- Spreads the load of four bolts inside a plastic thigh shell. The bolts hold a cord winch on the outside.
- Datum: the middle of the shell's flat back. The flat is 54 mm wide and about 156 mm high; beyond it the shell curves round the leg.
- M5 bolts come through the 4 mm shell at 19 mm to each side, 62 mm above and below. They must be tightened from outside, with no access from within.
- On the leg's side lies an 8 mm foam pad with 10 mm holes at the bolts.
- The cord pulls with up to 600 N, 58 mm behind the plate: upward, or leaning up to 60° to the side when the legs are apart. Straight up, that tries to tear out the lower bolts with about 140 N each; leaning, it pulls on one of them with about 470 N.
- Worn against the thigh, so weight counts. Four a year.

Bolts that turn from one side only need captive nuts. Four M5 clinch nuts are pressed into 6.4 mm holes, and their low heads disappear into the holes in the pad.

With the cord straight up, the moment on the bolts is 600 N × 58 mm = 35 N m. Over rows 124 mm apart that is 280 N a row, or 140 N a bolt. A cord that leans 60° is worse: it pulls 520 N sideways, and 520 N × 58 mm = 30 N m over columns only 38 mm apart is 790 N a column, or 400 N a bolt. The 300 N that still pull upward add 70 N, so one lower bolt takes about 470 N. Loose washers would press this into small spots of the plastic shell. One plate ties all four together.

It is 52 × 140 mm, so it stays on the flat and never rides up the curve. Two windows of 32 × 46 mm take out metal that carries little, and leave 10 mm strips down the sides and across the middle.

I choose 5052-H32, 2 mm thick: it is soft enough for clinch nuts to bite. The outline is laser-cut and the nut holes are drilled, so they are round and true to size.

The model, in build123d:

```python
"""Backing plate."""

from build123d import *

BACKING_SIZE = (52, 140)
BACKING_T = 2
CLINCH_HOLE = 6.4
BASE_BOLTS = [(x, z) for x in (-19, 19) for z in (-62, 62)]


def backing_plate_outline():
    with BuildSketch() as flat:
        RectangleRounded(*BACKING_SIZE, 6)
        with GridLocations(0, 56, 1, 2):
            RectangleRounded(32, 46, 6, mode=Mode.SUBTRACT)
    return flat.sketch


with BuildPart() as plate:
    extrude(backing_plate_outline(), BACKING_T)
    with Locations(*BASE_BOLTS):
        Hole(CLINCH_HOLE / 2)

result = plate.part
```
